Between a drone's motor and the controller box below it, this part closes the box and gives the motor its seat. From the rotor's axis and the box's rim, the box runs from x = -87 to 45 mm and is 66 mm wide, with M3 threads at x = -81, -68 and 31, y = ±28; capacitors at x = -79 to -59, y = ±17, rise 6 mm above the rim, and the motor's foot sits 4 mm above it, with M4 screws that come up through the box at (±17.5, ±28), three contacts in 7 mm insulating sleeves on a 32 mm radius at 163, 180 and 197 degrees, and a 28 mm bore, chamfered 0.5 mm at its mouth, whose floating bearing starts 8 mm above the foot. Below the bearing hang the shaft's end screw and its 15 mm washer, which turn, and reach down to 3.25 mm above the foot. The motor pulls up with 284 N and twists with 11.6 N m in rain and spray, its bell turns at 52 mm radius, and 12,000 are needed a year. The controller in the box is potted and sealed to IP67, with sealed sockets for the contacts, so the box need not be watertight.

One side needs a flat motor seat, and the other a raised cover over the capacitors. At 12,000 a year a die casting gives both in one shot, and A380 also conducts heat from the box.

The plate is 4 mm thick and follows the box's outline. Four M4 screws from the box pass through it into the motor, so they carry the lift, and the plate is only clamped between the two. Six countersunk M3 screws hold its edge.

Over the capacitors stands a hump with 2.5 mm walls, 14 mm above the rim. Its end slopes away from the turning bell, and is 1.98 mm thick where it meets the plate and 3.5 mm at the top. In sharp corners the metal fills badly and the die cracks. So the hump has 1 mm radii inside, outside and at its foot, where the plate behind it is only 1.15 mm wide, and the ring's foot has 0.5 mm, which the chamfer of the motor's bore clears. The small ribs on the hump's flanks take 0.5 mm, by a note on the drawing.

A ring rises from the seat into the motor's bore and centres it. It is 27.8 mm across at its foot, and tapers for draft. It is hollow, so that the shaft's end screw and washer turn clear inside it. It stops 7.7 mm up, 0.3 mm below the bearing, which must stay free to float. The contacts pass 7.5 mm holes, drilled in a jig with the screw holes. Some water can get in round them, which the potted controller bears. Paint covers the outside, but the motor's seat and the ring are masked: under the motor, paint would creep and slacken the screws, and on the ring it would take up the 0.2 mm of play in the bore.

The model, in build123d:

```python
"""Controller lid. The rotor's axis is z, and z = 0 lies 42 mm below the box's rim."""

from collections import namedtuple
from math import cos, radians, sin, tan
from build123d import *

draft_angle = 0.6
case_ends = (-87, 45)
case_w = 66
case_corner = 10
case_top = 42
lid_screws = [(x, y) for x in (-81, -68, 31) for y in (-28, 28)]
motor_screws = [(x, y) for x in (-17.5, 17.5) for y in (-28, 28)]  # through case and lid into the motor's base
lid_top, hump_top, hump_ends, hump_w, hump_rib = 46, 56, (-86, -53), 46, (-72, 6, 8)  # a rib on each flank: place, diameter and height
hump_r, ring_foot_r = 1, 0.5  # for the die; the motor's bore has a chamfer that clears the ring's foot
bearing_z = (54, 69)
bearing_d = 28
bearing_float = 0.3
phase_r = 32
phase_angles = (163, 180, 197)
phase_hole = 7.5
X = Vector(1, 0, 0)
Z = Vector(0, 0, 1)
sides = (-1, 1)
Drilled = namedtuple("Drilled", "at along d depth tap tap_depth sink ream", defaults=(0, 0, 0, 0))
clearance = {3: 3.4, 4: 4.5, 5: 5.5, 6: 6.6}


def polar(r, angle):
    return r * cos(radians(angle)), r * sin(radians(angle))


def both_sides(corners):
    """Half an outline at +y, followed by its mirror image."""
    return [*corners, *((c[0], -c[1], *c[2:]) for c in reversed(corners))]


def turning(corners):
    return 1 if sum(a[0] * b[1] - b[0] * a[1] for a, b in zip(corners, [*corners[1:], corners[0]])) > 0 else -1


def outline(corners, plane=Plane.XY):
    """A polygon; a corner with a third number is rounded to that radius."""
    with BuildSketch(plane) as sketch:
        Polygon(*[c[:2] for c in corners[::turning(corners)]], align=None)
        for c in corners:
            if len(c) > 2 and c[2]:
                fillet(sketch.vertices().sort_by_distance((c[0], c[1], 0))[0], c[2])
    return sketch.sketch


def level(z, x=0, y=0):
    return Plane((x, y, z), x_dir=X, z_dir=Z)


def half_section(corners):
    """Radius and height of a round piece, for a revolve about z."""
    return outline(corners, Plane.XZ)


def rod(at, along, d, length, end_d=None):
    plane = Plane(Vector(at), z_dir=Vector(along))
    return Solid.make_cone(d / 2, end_d / 2, length, plane) if end_d else Solid.make_cylinder(d / 2, length, plane)


def drafted(sketch, height, angle=draft_angle, way=Z):
    """A sketch drawn out along way; it narrows as it goes."""
    face = sketch.face()
    solid = Solid.extrude(face, way * height)
    walls = [f for f in solid.faces() if abs(f.normal_at().dot(way)) < 0.01]
    return solid.draft(walls, Plane(face.center(), z_dir=way), angle)


def faceted(rings):
    """A solid with flat facets through outlines that lie one above the other."""
    quads = [[a[k - 1], a[k], b[k], b[k - 1]] for a, b in zip(rings, rings[1:]) for k in range(len(a))]
    return Solid(Shell([Face(Wire.make_polygon(corners)) for corners in (rings[0], rings[-1], *quads)])).fix()


def drill(holes):
    """Cuts drilled, reamed, tapped and countersunk holes from the part being built."""
    tools = []
    for h in holes:
        point = h.d / 2 / tan(radians(59))
        mouth = (h.tap or h.ream or h.d) / 2
        side = [(h.sink / 2, 0), (mouth, h.sink / 2 - mouth)] if h.sink else [(mouth, 0)]
        side += [(mouth, h.tap_depth), (h.d / 2, h.tap_depth), (h.d / 2, h.depth - point)] if h.tap else [(mouth, h.depth - point)]
        side += [(h.d / 2, h.depth - point)] if h.ream else []
        section = Face(Wire.make_polygon([(r, 0, z) for r, z in [(0, 0), *side, (0, h.depth)]]))
        tools.append(Solid.revolve(section, 360, Axis.Z).moved(Plane(Vector(h.at), z_dir=Vector(h.along)).location))
    add(tools, mode=Mode.SUBTRACT)


case_plan = both_sides([(case_ends[0], case_w / 2, 4), (case_ends[1] - case_corner, case_w / 2, 4), (case_ends[1], case_w / 2 - case_corner, 4)])


def hump(inset):
    (x0, x1), y = hump_ends, hump_w / 2
    solid = faceted([[(x, side * (y - inset - lean), z) for x, side in ((x0 + inset + lean, -1), (end - inset, -1), (end - inset, 1), (x0 + inset + lean, 1))]
                     for z, end, lean in ((case_top, x1 + 6, 0), (hump_top - inset, x1 - 12, 1))])
    return solid.fillet(hump_r, [e for e in solid.edges() if e.center().Z > case_top + 1])


def foot_edges(lid, x0, x1):
    """Where what stands on the plate between x0 and x1 meets it."""
    return [e for e in lid.edges() if abs(e.center().Z - lid_top) < 0.01 and x0 < e.center().X < x1 and abs(e.center().Y) < hump_w / 2]


def controller_lid_blank():
    """The ring in the middle centres the motor's base, and stands just short of the lower bearing."""
    ring_top = bearing_z[0] - bearing_float
    with BuildPart() as lid:
        add(drafted(outline(case_plan, level(case_top)), lid_top - case_top, 2))
        add(hump(0))
        revolve(half_section([(bearing_d / 2 - 2.6, lid_top), (bearing_d / 2 - 0.1, lid_top), (bearing_d / 2 - 0.35, ring_top), (bearing_d / 2 - 2.1, ring_top)]), Axis.Z)
        fillet(foot_edges(lid, hump_ends[0], -bearing_d), hump_r)
        fillet(foot_edges(lid, -bearing_d / 2, bearing_d / 2), ring_foot_r)
        add([rod((hump_rib[0], side * (hump_w / 2 - 1), lid_top - 1), Z, hump_rib[1], hump_rib[2] + 1, hump_rib[1] - 1.5) for side in sides])  # they start 1 mm down in the plate
        add(hump(2.5), mode=Mode.SUBTRACT)
    return lid.part


phase_pins = [polar(phase_r, angle) for angle in phase_angles]


def controller_lid_holes():
    return [*(Drilled((x, y, lid_top), -Z, clearance[3], 7, sink=6.9) for x, y in lid_screws),
            *(Drilled((x, y, lid_top), -Z, clearance[4], 7) for x, y in motor_screws),
            *(Drilled((x, y, lid_top), -Z, phase_hole, 8) for x, y in phase_pins)]


blank = controller_lid_blank()
holes = controller_lid_holes()

with BuildPart() as piece:
    add(blank)
    drill(holes)

result = piece.part
```
